At the front of an autosampler's arm, a small sensor board watches magnets on a gripper that rises behind it. The board needs a cover. Datum: the centre of the board's front face, z=0, z forward, y up.
- Board: 30 × 26 mm, 1.6 mm thick, bare in front. It has 2.4 mm holes at (−11, −9) and (11, 9), backed by 5 mm posts with pilots for 2.2 mm screws.
- Arm's front face: z=−11, 38 mm wide. Its window, x=−14.6 to 16.3 and y=−16 to 14, must be hidden from the front, the sides and above.
- The gripper comes up from below between the board and the arm, with 38 mm of travel, and must pass freely.
- The cover may not be wider than the arm.
- Technicians wipe it with 70% ethanol.
- 3,000 a year.

I chose a shallow cap, open at the back for the board and at the bottom for the gripper. It measures 36 × 32.7 mm and is 13.3 mm deep. So it overlaps the window by at least 1.7 mm at the sides and top, and stays inside the arm's 38 mm. Its lower edge is at y=−17. With its draft the front wall ends at −16.8, which is 0.8 mm below the window; an edge at −15.5 would leave 0.7 mm of the window showing from the front. The raised gripper's plate is still 4.5 mm below the cap.

The side and top walls are 1.8 mm thick and the front is 2 mm. That leaves about 1 mm beside the board and 0.7 mm above it.

Two low pads, 5 mm across, stand on the board round its holes. The cap's edge ends 0.2 mm short of the arm's face. The same two screws therefore clamp cap and board against the posts, and the board needs none of its own.

PC-ABS is tough enough for a cover that sticks out in front. It is injection moulded; all walls have 1° of draft and the front edges are rounded for wiping. Ethanol near the screws is to be tested.

CAD program (OpenSCAD, mm):

```openscad
// Head cover.

$fn = 96;

eps = 0.01;
DRAFT = 0.6;
WALL_DRAFT = 1;
HEAD_DEPTH = 10.8;
HEAD_ROOM = [-16.2, 16.2, -20, 13.9];  // x0, x1, y0, y1
HEAD_SCREWS = [[-11, -9], [11, 9]];

COVER = [-18, 18, -17, 15.7];  // x0, x1, y0, y1; the front wall hides the window's lower edge
COVER_TOP = 2.5;
CORNER = 1.5;
TOP_FILLET = 1;
ROOM_TOP = 0.5;
SCREW_HOLE = 1.25;  // radius


// One upright corner of the cover: its side leans in and rounds over into the top.
module corner() {
    z = COVER_TOP - TOP_FILLET;
    r = CORNER - (z + HEAD_DEPTH) * tan(WALL_DRAFT) - TOP_FILLET / cos(WALL_DRAFT);
    steps = 24;
    rotate_extrude()
        polygon(concat(
            [[0, -HEAD_DEPTH], [CORNER, -HEAD_DEPTH]],
            [for (i = [0:steps])
                let (a = WALL_DRAFT + (90 - WALL_DRAFT) * i / steps)
                [r + TOP_FILLET * cos(a), z + TOP_FILLET * sin(a)]],
            [[0, COVER_TOP]]
        ));
}

module shell() {
    hull()
        for (x = [COVER[0] + CORNER, COVER[1] - CORNER],
             y = [COVER[2] + CORNER, COVER[3] - CORNER])
            translate([x, y, 0]) corner();
}

// The room inside, open below and at the back; its sides lean in by the draft angle.
module room() {
    height = ROOM_TOP + HEAD_DEPTH + eps;
    grow = eps * tan(WALL_DRAFT);
    lean = height * tan(WALL_DRAFT);
    w = HEAD_ROOM[1] - HEAD_ROOM[0] + 2 * grow;
    d = HEAD_ROOM[3] - HEAD_ROOM[2] + 2 * grow;
    translate([(HEAD_ROOM[0] + HEAD_ROOM[1]) / 2,
               (HEAD_ROOM[2] + HEAD_ROOM[3]) / 2,
               -HEAD_DEPTH - eps])
        linear_extrude(height = height, scale = [1 - 2 * lean / w, 1 - 2 * lean / d])
            square([w, d], center = true);
}

// A round boss, d across at z1 and wider by its draft at z0, which lies above z1.
module boss(d, z0, z1, angle = DRAFT) {
    translate([0, 0, z1])
        cylinder(h = z0 - z1, r1 = d / 2, r2 = d / 2 + (z0 - z1) * tan(angle));
}


difference() {
    union() {
        difference() {
            shell();
            room();
        }
        for (p = HEAD_SCREWS)
            translate(p) boss(5, 1, 0);
    }
    for (p = HEAD_SCREWS)
        translate([p[0], p[1], -1])
            cylinder(h = COVER_TOP + 2, r = SCREW_HOLE);
}
```
